- Needed: the pivot on which a machine's operating console turns by hand on its post, 300 a year.
- Datum: the post head's flat top and the upright swivel axis. The head has a 44 mm bore, 65 mm deep and open below.
- Above, the pivot carries the console's 6 mm steel plate. The plate's underside crosses the axis at 33.5 mm and rises 20 degrees to the rear. Its cable hole is 30 mm wide.
- A 17 mm cable bundle runs up through the pivot.
- An M8 clamp screw enters the head radially, 32.5 mm down. It must hold the console at any angle and keep it from lifting off.
- A fixed 10 mm stop pin lies radially, 54 mm down, its tip 16 mm from the axis. It must limit the swing to 120 degrees: seen from the console, the pin moves from its right to 30 degrees past its rear.
- A sensor target on the head's top starts 31 mm from the axis.
- Load: 30 kg console; a hand leaning on a corner brings the moment to 83 N m.
- Workshop air, some splashes.

One hollow piece serves as bearing, cable passage and swing stop. It is turned from S235, which can be welded to the console's steel plate; the notch is milled.

- The journal is 43.94 mm in diameter, so it turns in the 44 mm bore with 0.06 mm play. It reaches 60 mm down.
- A 58 mm collar rests on the head and carries the weight. It passes the sensor target by 2 mm. Its top is cut at 20 degrees to meet the plate.
- The 30 mm bore matches the plate's hole and leaves the cables room to twist.
- The clamp screw presses on the floor of a groove, 38 mm in diameter and 8.4 mm wide. Slackened slightly, its tip stays in the groove, so the console can't lift off.
- A notch in the lower end, 12 mm high, clears the stop pin by 1 mm. Its flanks, 120 degrees apart, meet the pin's sides along their length.

The wall is thinnest at the groove, 4 mm. Even with the full moment there, stress is 83,000 / 3,290 = 25 MPa.

The model, in FreeCAD:

```python
"""Swivel spigot. z runs up the swivel axis from the floor, so the post head's top lies at z = 940; y points to the console's rear."""

import math
import FreeCAD as App
import Part
from FreeCAD import Vector

ARM_ANGLE, ARM_SWING = -42, (-33, 42)
SWIVEL_D = 44
SPIGOT = (30, 58)
SPIGOT_GROOVE = (38, 8.4)
SWIVEL_PIN, SPIGOT_NOTCH_Z = (10, 24), 892
POST_HEAD_Z = (875, 940)
CONSOLE_ANGLE = 4
CONSOLE_SWING = 60
CONSOLE_OUT = 90 - CONSOLE_ANGLE - ARM_SWING[1]
SWIVEL_PLATE = 6
KINK = (113, 1104)
DECK_SLOPE = 20
TUB_DEEP = 78
UP = Vector(0, 0, 1)
RIGHT = Vector(1, 0, 0)
SIDES = (-1, 1)


def about(middle, size):
    return middle - size / 2, middle + size / 2


def mid(pair):
    return (pair[0] + pair[1]) / 2


def outline(points):
    """A face from corners."""
    return Part.Face(Part.makePolygon(points + points[:1]))


def turned(points):
    """A profile (r, z) revolved about z."""
    return outline([Vector(r, 0, z) for r, z in points]).revolve(Vector(0, 0, 0), UP, 360)


DECK = App.Placement(Vector(0, *KINK), App.Rotation(RIGHT, DECK_SLOPE))
SPIGOT_SEAT = DECK * App.Placement(Vector(0, 0, -TUB_DEEP - SWIVEL_PLATE), App.Rotation())


def spigot_notch(z):
    apex, heading = Vector(-SWIVEL_PIN[0] / 2 / math.sin(math.radians(CONSOLE_SWING)), 0, 0), 90 + ARM_ANGLE - CONSOLE_ANGLE + CONSOLE_SWING - CONSOLE_OUT
    corners = [apex, *[apex + App.Rotation(UP, side * CONSOLE_SWING).multVec(Vector(2 * SWIVEL_D, 0, 0)) for side in SIDES]]
    return [App.Rotation(UP, heading).multVec(corner) + Vector(0, 0, z) for corner in corners]


(inside, outside), r, neck = (d / 2 for d in SPIGOT), SWIVEL_D / 2 - 0.03, SPIGOT_GROOVE[0] / 2
end, (low, high) = POST_HEAD_Z[0] + 5, about(mid(POST_HEAD_Z), SPIGOT_GROOVE[1])

spigot = turned([(inside, end), (21, end), (r, end + 2), (r, low), (neck, low), (neck, high), (r, high), (r, POST_HEAD_Z[1]), (outside, POST_HEAD_Z[1]), (outside, 1000), (inside, 1000)])

# everything above the sloping seat
above = Part.makeBox(200, 250, 100, Vector(-100, -250, 0)).transformed(SPIGOT_SEAT.toMatrix())
spigot = spigot.cut(above)

notch = outline(spigot_notch(end)).extrude(Vector(0, 0, SPIGOT_NOTCH_Z - end))
spigot = spigot.cut(notch)

result = spigot
Part.show(result)
```
